This is the link between the forearm roll actuator and the wrist of an underwater robot arm. Measure from the actuator's face, along its axis. The face is 150 mm across with six M8 threads on a 130 mm circle. The wrist pivots 320 mm out on a 20 mm pin. Its yoke is 57 mm wide, its flange passes 50 mm from the pivot, and it swings 60° each way. The pin runs in flanged bushes, 23 mm outside, 17 mm long, with 1.4 mm flanges. A cylinder, 57 mm across, swings the wrist. Its 20 mm base pin is on the axis, 70 mm out, and its rod works on one side. It pushes with up to 37.5 kN. An angle sensor with two M6 screws, 26 mm either side of the pivot, sits on one flank, and the pins suit a link 96 mm wide. Sea water. Two a year.

The cylinder has to lie inside the link, so the link becomes a fork that grows out of a flange. At two a year it is turned from 6061 bar and its fork then milled; it is hard anodised and painted.

The flange is 148 mm across and 14 mm thick. The body is 112 mm across, with flats 96 mm apart for the pins. A 60 mm slot leaves 1.5 mm beside the cylinder and 0.2 mm in all between the bush flanges and the yoke. Up to about 170 mm out, the slot keeps a floor that ties the cheeks together. Beyond that it is open right through.

The end is rounded to 42 mm, 8 mm clear of the wrist's flange. Each cheek is 18 mm thick. At the pivot bore it keeps about 970 mm² and carries half the push: 19 MPa. At the base pin it bears 18,750 / (20 × 18) = 52 MPa.

CAD program (CadQuery, mm):

```python
"""Forearm."""

from math import asin, atan2, cos, hypot, sin
import cadquery as cq

SIDES = (1, -1)
CLEAR = {3: 3.4, 6: 6.6, 8: 9, 10: 11, 12: 13.5, 16: 17.5, 20: 22}

PIN_HOLE = 20.05
BUSH_D = 23
SENSOR_SCREW = 26
LINK_GAP = 60
ANCHOR = 250
ARM_PLATE_T = 18
ROLL_R = 75
FOREARM = 320
FOREARM_R = 56
FOREARM_FLANGE = 14
FOREARM_FLOOR = -34

FOREARM_PROFILE = [(0, 0), (ROLL_R - 1, 0), (ROLL_R - 1, FOREARM_FLANGE), (FOREARM_R, FOREARM_FLANGE), (FOREARM_R, FOREARM + 44), (0, FOREARM + 44)]

half = LINK_GAP / 2 + ARM_PLATE_T

# The tapered sides run tangent to the round end
end_r = 42
way = atan2(190, -80) - asin(end_r / hypot(80, 190))
tangent_x, tangent_z = end_r * sin(way), FOREARM - end_r * cos(way)
side_view = (
    cq.Workplane("XZ")
    .moveTo(-80, -10)
    .lineTo(80, -10)
    .lineTo(80, FOREARM - 190)
    .lineTo(tangent_x, tangent_z)
    .threePointArc((0, FOREARM + end_r), (-tangent_x, tangent_z))
    .lineTo(-80, FOREARM - 190)
    .close()
    .extrude(100, both=True)
)

# Flats outside the fork
flats = (
    cq.Workplane("XY", origin=(0, 0, 40))
    .pushPoints([(0, s * (half + 80) / 2) for s in SIDES])
    .rect(160, 80 - half)
    .extrude(360)
)

# Round-bottomed slots between the fork's cheeks
front_slot = (
    cq.Workplane("YZ", origin=(FOREARM_FLOOR, 0, 0))
    .center(0, (22 + 500) / 2)
    .slot2D(500 - 22, LINK_GAP, 90)
    .extrude(80 - FOREARM_FLOOR)
)
back_slot = (
    cq.Workplane("YZ", origin=(-80, 0, 0))
    .center(0, (170 + 500) / 2)
    .slot2D(500 - 170, LINK_GAP, 90)
    .extrude(80)
)

# Holes
anchor_hole = cq.Workplane("XZ").center(0, FOREARM - ANCHOR).circle(PIN_HOLE / 2).extrude(200, both=True)
bush_hole = cq.Workplane("XZ").center(0, FOREARM).circle(BUSH_D / 2).extrude(200, both=True)
sensor_holes = (
    cq.Workplane("XZ", origin=(0, half, 0))
    .pushPoints([(0, FOREARM + s * SENSOR_SCREW) for s in SIDES])
    .circle(6 / 2)
    .extrude(ARM_PLATE_T)
)
roll_holes = (
    cq.Workplane("XY")
    .polarArray(65, 0, 360, 6)
    .circle(CLEAR[8] / 2)
    .extrude(FOREARM_FLANGE)
)

result = (
    cq.Workplane("XZ")
    .polyline(FOREARM_PROFILE)
    .close()
    .revolve(360, (0, 0, 0), (0, 1, 0))
    .intersect(side_view)
    .cut(flats)
    .cut(front_slot)
    .cut(back_slot)
    .cut(anchor_hole)
    .cut(bush_hole)
    .cut(sensor_holes)
    .cut(roll_holes)
)
```
